Design the wheel that a servo's motor drives first. The motor pinion has 12 teeth of module 0.3, shifted by +0.4, and the ratio must be 5.33:1 at a centre distance of 11.4 mm. Heights count from the thrust face of a fixed bush on the wheel's axis: the motor pinion's teeth end at 1.4 mm, and other parts begin at 1.7 mm. The nearest fixed wall is 10.1 mm from the axis. The wheel turns a steel pinion whose stub of 13 teeth, module 0.3, shift +0.4, is turned down to 4.1 mm; the stub runs from 0.05 mm up to a shoulder at 1.35 mm. Speed reaches 2,700 rpm with constant reversals, and torque 54 mN m. Production is 10,000 a year, and the gears are greased.

This wheel reverses faster than any gear behind it, so its inertia counts, while its teeth see only 10.2 mN m / 1.8 mm = 5.7 N. Aluminium 7075-T6 is strong enough and weighs about 0.9 g, where steel would weigh 2.5 g.

The ratio sets 64 teeth. I shift them by -0.4 to balance the pinion, so the centres stay at 11.4 mm; the tips then measure 19.56 mm and clear the wall by 0.3 mm. The wheel is 1.2 mm thick and lies against the pinion's shoulder, wholly within the motor pinion's teeth and 0.35 mm below the parts above.

It is a plain disc: turned from bar, broached and hobbed. The broached seat has grooves for the stub's 13 teeth. They are 4.06 mm across, so they grip the 4.1 mm stub at its tips, and slightly wider than the teeth, so the flanks don't jam. A countersink of 4.2 mm leads the stub in. The seat's pilot hole is 3.6 mm, so that the lands between the grooves clear the stub's rounded roots. With a 3.4 mm hole their corners would overlap the roots by about 0.05 mm, and the steel would shave them as it is pressed in.

The model, in FreeCAD:

```python
"""First wheel. Its underside lies on z = 0, 0.15 mm above the bush's thrust face; the pinion's shoulder stops on its top."""

import math

import FreeCAD as App
import Part
from FreeCAD import Vector


class Teeth:
    def __init__(self, module, count, shift=0.0, backlash=0.02, pressure_angle=20.0):
        self.module = module
        self.count = count
        self.shift = shift
        self.backlash = backlash
        self.pressure_angle = pressure_angle

    @property
    def pitch_d(self):
        return self.module * self.count

    @property
    def tip_d(self):
        return round(self.pitch_d + 2 * self.module * (1 + self.shift), 2)

    @property
    def root_d(self):
        return self.pitch_d - 2 * self.module * (1.25 - self.shift)


first_wheel_teeth = Teeth(0.3, 64, -0.4, 0.05)
first_seat_teeth = Teeth(0.3, 13, 0.4, backlash=0)

stub_d = 4.1
pilot_d = 3.6  # of the seat, before it is broached; its lands clear the stub's rounded roots
grip = 0.04  # of the seat, on the stub's diameter
first_wheel_t = 1.2


def flank_angle(teeth, d):
    """Half the angle that a tooth takes up on the diameter d."""
    pressure = math.radians(teeth.pressure_angle)
    thickness = teeth.module * (math.pi / 2 + 2 * teeth.shift * math.tan(pressure)) - teeth.backlash
    roll = math.acos(min(teeth.pitch_d * math.cos(pressure) / d, 1))
    return math.degrees(thickness / teeth.pitch_d + math.tan(pressure) - pressure - math.tan(roll) + roll)


def polar(d, angle):
    return Vector(d / 2 * math.cos(math.radians(angle)), d / 2 * math.sin(math.radians(angle)), 0)


def toothed(teeth, tip_d=None, root_d=None):
    """An involute outline with a tooth on +x. Its roots are rounded, unless they lie on a drilled hole of root_d."""
    tip_d, pitch = tip_d or teeth.tip_d, 360 / teeth.count
    foot_d = root_d or teeth.root_d + 0.6 * teeth.module
    flank = [(d, flank_angle(teeth, d)) for d in (foot_d, (foot_d + tip_d) / 2, tip_d)]
    foot, tip = flank[0][1], flank[-1][1]
    tooth = [
        [(d, -half) for d, half in flank],
        [(tip_d, a) for a in (-tip, 0, tip)],
        flank[::-1],
        [(foot_d, foot), (root_d or teeth.root_d, pitch / 2), (foot_d, pitch - foot)],
    ]
    rim = []
    for k in range(teeth.count):
        for arc in tooth:
            rim.append(Part.Arc(*[polar(d, a + k * pitch) for d, a in arc]).toShape())
    return Part.Face(Part.Wire(rim))


def toothed_seat():
    """Its grooves grip the stub's tips, and are wider than the teeth by the pinion's backlash."""
    return toothed(first_seat_teeth, tip_d=stub_d - grip, root_d=pilot_d)


def seat_mouth(z):
    """The countersink that leads the stub into its seat."""
    r = (stub_d + 0.1) / 2
    return Part.makeCone(0, r, r, Vector(0, 0, z - r))


def make_first_wheel():
    wheel = toothed(first_wheel_teeth).extrude(Vector(0, 0, first_wheel_t))
    wheel = wheel.cut(toothed_seat().extrude(Vector(0, 0, first_wheel_t)))
    return wheel.cut(seat_mouth(first_wheel_t))


result = make_first_wheel()
Part.show(result)
```
